Design the back and sides of an outdoor meter cabinet of up to 60 kg that hangs on a wall in the rain, 3,000 a year. With x from the left side, y from the covers' face and z from the lower edge, the cap's top lies at z 993, its skirts stand at x 0 and 725 and its 1.5 mm hook flange lies on the wall, y 200, above z 950; rail screw heads reach y 193.7 at x 159.5/362.5/565.5, z 924, and the box is lowered 15 mm onto that rail; the covers' flanges end at y 14, their inner faces 3.5 mm inside each skirt; wall screws stand at x 35.5/689.5, z 212. Parts inside seat at y 192.5: a 224 x 170 mm knockout plate about 124:106 (x:z), M5 screws at 20/124/228:29/183, 434:107/222/730/858, 126.5:255/590/820, 289.5/331.5:368.5/482.8/597.1/711.4/825.7, 477/567/657:111/880, M6 studs at 122/270/433/583:340, 390:140.5/159.5, 187:222/858, 434:280/590 (these ten earth what they hold, on bare metal), 310.5:488/572, 436/526:393, 561:577.6, 651:482.6, 497:628, 699:416, 572:384, and 1.5 mm stud heads at 42/70/98/522:340.

One 1.5 mm galvanised sheet makes back and sides, so no seam between them can leak. It is punched on a turret, bent, welded to the cap and powder coated, with the seats at the ten earth studs masked, since powder there would insulate what they earth; 3,000 a year doesn't justify a die for a panel this large.

In front of y 23 the sides step in by 5 mm. The covers' flanges lap them there with 1.5 mm of air, and rain runs down outside.

Seven pads, 4.5 mm high, meet the cap's hook flange and carry 60 x 9.81 / 7 = 84 N each. Two pads 6 mm high touch the wall, so its screws can't draw the back in. Between back and rail only 4.5 mm would be left for screw heads 4.8 mm high; three pockets make that 6 mm.

The M5 threads run in collars that stand out behind, which keeps the seats inside flat. Dimples 2 mm deep take the four stud heads. The knockout opening, 192 x 138 mm, leaves its plate 16 mm of lap all round.

The part in build123d (millimetres):

```python
"""Body."""

from itertools import pairwise
from math import radians, tan
from build123d import *

SIDES = (-1, 1)
WIDTH, HEIGHT, DEPTH = 725, 993, 194
SHEET = 1.5  # 16 gauge; inside bend radii are one thickness
BEND = 2 * SHEET  # outside radius
WALL_Y = 200
BACK_Y = DEPTH - SHEET
BODY_TOP = HEIGHT - BEND
STEP, STEP_Y, STEP_ANGLE = 5, 16, 35  # the sides step in under the covers' flanges
FIXING_SPAN, FIXING_Z, FIXING_PAD, FIXING_HOLE = 654, 212, 16, 8  # wall screws
WELD_PADS, WELD_PAD_PITCH, WELD_PAD, WELD_PAD_Z = 7, 110, 10, 976  # carry the cap's hook flange
COLLAR = 1.4  # height of extruded, tapped holes: 3.6 turns of M5, which bear 1.9 kN
BRACE_Z = (111, 880)  # tapped holes for optional cable braces, in line with the line lugs
CAP_HOOK = 43
RAIL_HOLE_PITCH = 203
RAIL_HOLE_Z = -26
RAIL_HOLES = [(k * RAIL_HOLE_PITCH, RAIL_HOLE_Z) for k in (-1, 0, 1)]
POCKET_W, POCKET_L, POCKET_DEPTH, POCKET_DROP = 24, 38, 1.5, 8  # in the back: leave the heads of the rail's screws 6, also while the box is lowered on the rail
KO_PLATE_X, KO_PLATE_Z, KO_PLATE_W, KO_PLATE_H, KO_PLATE_LAP = 124, 106, 224, 170, 16
KO_PLATE_SCREWS = [(i * (KO_PLATE_W - KO_PLATE_LAP) / 2, j * (KO_PLATE_H - KO_PLATE_LAP) / 2) for j in SIDES for i in (-1, 0, 1)]
SEAM_LEFT = 210
SEAM_RIGHT = 411
SEAMS = ((SEAM_LEFT, -1), (SEAM_RIGHT, 1))  # with the way out of the column
METER_X = (SEAM_LEFT + SEAM_RIGHT) / 2
METER_PITCH = 228.6
METER_LOW = 314
METER_Z = [METER_LOW + k * METER_PITCH for k in range(3)]
BARRIER_SCREW = 23
RIGHT_SCREW_Z = (107, 222, 730, 858)
LEFT_STUD_Z, RIGHT_STUD_Z = (222, 858), (280, 590)  # earth studs of the barriers on both sides of the meters, on bare metal
BREAKER_X = 169.5
LINE_STUD_Y = 75
STUD = 6
BUS_N_Z, BUS_PITCH = 340, 95  # 370 or more from each lug to cap and floor; UL 67 asks 356 for 750 kcmil in lay-in lugs
BUS_B_Z, BUS_A_Z = BUS_N_Z + BUS_PITCH, BUS_N_Z + 2 * BUS_PITCH
LUG_A_X, LUG_B_X, LUG_N_X = 477, 567, 657
LINE_LUG_AT = [(LUG_A_X, BUS_A_Z), (LUG_B_X, BUS_B_Z), (LUG_N_X, BUS_N_Z)]
SADDLE_X, BUS_SCREW_BACK = METER_X, 41  # under the middle of bus A; from a lug to the screw beside it
BUS_SCREW_AT = [(SADDLE_X, BUS_A_Z), *[(x - BUS_SCREW_BACK, z) for x, z in ((LUG_A_X, BUS_A_Z), (LUG_A_X, BUS_B_Z), (LUG_B_X, BUS_B_Z))]]
BOND_X = (122, 270, 433, 583)
NEUTRAL_LUG_X = (42, 70, 98, (LUG_A_X + LUG_B_X) / 2)  # three tenants, and the earth electrode between two service cables
DIMPLE, DIMPLE_H = 14, 2  # in the back, behind the heads of these lugs' studs
TAP_Z = [z + LINE_STUD_Y for z in METER_Z]
YOKE_T = 28
YOKE_DROP = 27.5
YOKE_LEG_AT = 21
YOKE_SCREWS = [(i * YOKE_LEG_AT, YOKE_T / 4) for i in SIDES]
RISER_SUPPORT_Z = [TAP_Z[0] - YOKE_DROP + k * METER_PITCH / 2 for k in range(5)]
LINE_LUG_L = 100
LINE_LUG_TOE = 12
LINE_LUG_FAR = LINE_LUG_L - LINE_LUG_TOE
DECK_HALF = 32
DECK_EAR = 24
DECK_EAR_OUT = 10
KEY_LEDGE = 15
GROUND_X = 372
GROUND_Z = 150
GROUND_W = 18
GROUND_PITCH = 19
GROUND_STUDS = [(GROUND_W, -GROUND_PITCH / 2), (GROUND_W, GROUND_PITCH / 2)]
RACK_SCREW = -43
RACK_SCREW_Z = (255, 590, 820)
CUT = Mode.SUBTRACT


def bent(*points, t=SHEET, r=None):
    """Section of bent sheet: one face follows the points, the metal lies to their left."""
    r = r or t
    near = [Vector(p) for p in points]
    ways = [(b - a).normalized() for a, b in pairwise(near)]
    lefts = [Vector(-w.Y, w.X) for w in ways]
    far = [p + (a + b) * (t / (1 + a.dot(b))) for p, a, b in zip(near, [lefts[0], *lefts], [*lefts, lefts[-1]])]
    with BuildSketch() as section:
        Polygon(*near, *reversed(far), align=None)
        for k, (a, b) in enumerate(pairwise(ways), 1):
            outer, inner = (near[k], far[k]) if a.cross(b).Z > 0 else (far[k], near[k])
            fillet(section.vertices().sort_by_distance(outer)[0], r + t)
            fillet(section.vertices().sort_by_distance(inner)[0], r)
    return section.sketch


def pads(spots, w, h, r=0):
    """Rectangles about their middles."""
    with BuildSketch() as shape:
        with Locations(*spots):
            Rectangle(w, h)
        if r:
            fillet(shape.vertices(), r)
    return shape.sketch


def discs(spots, d):
    with BuildSketch() as shape:
        with Locations(*spots):
            Circle(d / 2)
    return shape.sketch


def along_y(sketch, y0, y1, mode=Mode.ADD):
    """Extrudes a sketch drawn in (x, z)."""
    extrude(Plane.XZ.offset(-y0) * sketch, amount=y1 - y0, dir=(0, 1, 0), mode=mode)


def along_z(sketch, z0, z1, mode=Mode.ADD, draft=0):
    """Extrudes a sketch drawn in (x, y); with draft it narrows from z0 to z1."""
    faces = [face if z1 > z0 else -face for face in (Plane.XY.offset(z0) * sketch).faces()]
    extrude(faces, amount=abs(z1 - z0), taper=draft, mode=mode)


def collars(along, spots, d, face, far, height=COLLAR):
    """Extruded, tapped holes: the screw enters at face, the collar stands on the far side of the sheet."""
    end = far + (height if far > face else -height)
    along(discs(spots, d + abs(far - face)), far, end)
    along(discs(spots, d), face, end, CUT)


def emboss(plane, top, height):
    """Raises flat tops with 45 degree walls out of the sheet's face that lies in plane."""
    for face in top.faces():
        foot = Face(face.outer_wire().offset_2d(height))
        for drop, mode in ((0, Mode.ADD), (SHEET, CUT)):
            loft([plane.offset(-drop) * foot, plane.offset(height - drop) * face], ruled=True, mode=mode)


KO_SCREW_AT = [(KO_PLATE_X + x, KO_PLATE_Z + z) for x, z in KO_PLATE_SCREWS]
YOKE_SCREW_AT = [(METER_X + u, z + v) for z in RISER_SUPPORT_Z for u, v in YOKE_SCREWS]
DECK_EARS = [Location(spot, way) * Pos(DECK_EAR_OUT, 0) for spot, way in (
    *[((SADDLE_X, BUS_A_Z + j * DECK_HALF), j * 90) for j in SIDES],
    *[((x, z - DECK_HALF), -90) for x, z in BUS_SCREW_AT if z == BUS_B_Z],
    *[(((x0 + x1) / 2 + DECK_HALF, (z0 + z1) / 2 + LINE_LUG_FAR), 45) for (x0, z0), (x1, z1) in pairwise(LINE_LUG_AT)],
    ((LUG_A_X + DECK_HALF - DECK_EAR / 2, BUS_A_Z + LINE_LUG_FAR), 90),
    ((LUG_N_X + DECK_HALF, BUS_N_Z + LINE_LUG_FAR - DECK_EAR / 2), 0), ((LUG_B_X + KEY_LEDGE, BUS_N_Z + DECK_HALF + DECK_EAR / 2), 180))]
DECK_STUD_AT = [(ear.position.X, ear.position.Y) for ear in DECK_EARS]
RACK_SCREW_AT = [(BREAKER_X + RACK_SCREW, z) for z in RACK_SCREW_Z]
BARRIER_SCREW_AT = [(SEAM_RIGHT + BARRIER_SCREW, z) for z in RIGHT_SCREW_Z]
BARRIER_STUD_AT = [(seam + out * BARRIER_SCREW, z) for (seam, out), levels in zip(SEAMS, (LEFT_STUD_Z, RIGHT_STUD_Z)) for z in levels]
BRACE_SCREW_AT = [(x, z) for x, level in LINE_LUG_AT for z in BRACE_Z]
BACK_SCREW_AT = KO_SCREW_AT + BARRIER_SCREW_AT + RACK_SCREW_AT + YOKE_SCREW_AT + BRACE_SCREW_AT
BOND_STUD_AT = [(x, BUS_N_Z) for x in BOND_X] + [(GROUND_X + x, GROUND_Z + z) for x, z in GROUND_STUDS]
FIXING_AT = [((WIDTH + i * FIXING_SPAN) / 2, FIXING_Z) for i in SIDES]
WELD_PAD_AT = [(WIDTH / 2 + (k - WELD_PADS // 2) * WELD_PAD_PITCH, WELD_PAD_Z) for k in range(WELD_PADS)]
POCKET_AT = [(WIDTH / 2 + x, HEIGHT - CAP_HOOK + z - POCKET_DROP) for x, z in RAIL_HOLES]
DIMPLE_AT = [(x, BUS_N_Z) for x in NEUTRAL_LUG_X]

step_end = STEP_Y + STEP / tan(radians(STEP_ANGLE))
side = [(0, DEPTH), (0, step_end), (STEP, STEP_Y), (STEP, SHEET)]
outside = Plane((WIDTH, DEPTH, 0), x_dir=(-1, 0, 0), z_dir=(0, 1, 0))
with BuildPart() as body:
    along_z(bent(*[(WIDTH - x, y) for x, y in reversed(side)], *side), 0, BODY_TOP)
    emboss(outside, discs(FIXING_AT, FIXING_PAD), WALL_Y - DEPTH)
    emboss(outside, discs(WELD_PAD_AT, WELD_PAD), WALL_Y - SHEET - DEPTH)
    emboss(outside, discs([(WIDTH - x, z) for x, z in DIMPLE_AT], DIMPLE), DIMPLE_H)
    emboss(Plane.XZ.offset(-BACK_Y), pads(POCKET_AT, POCKET_W, POCKET_L, BEND), POCKET_DEPTH)
    along_y(discs(FIXING_AT, FIXING_HOLE), BACK_Y, WALL_Y, CUT)
    along_y(pads([(KO_PLATE_X, KO_PLATE_Z)], KO_PLATE_W - 2 * KO_PLATE_LAP, KO_PLATE_H - 2 * KO_PLATE_LAP), BACK_Y, DEPTH, CUT)
    collars(along_y, BACK_SCREW_AT, 5, BACK_Y, DEPTH)
    along_y(discs(BOND_STUD_AT + BARRIER_STUD_AT + DECK_STUD_AT, STUD), BACK_Y, DEPTH, CUT)

result = body.part
```
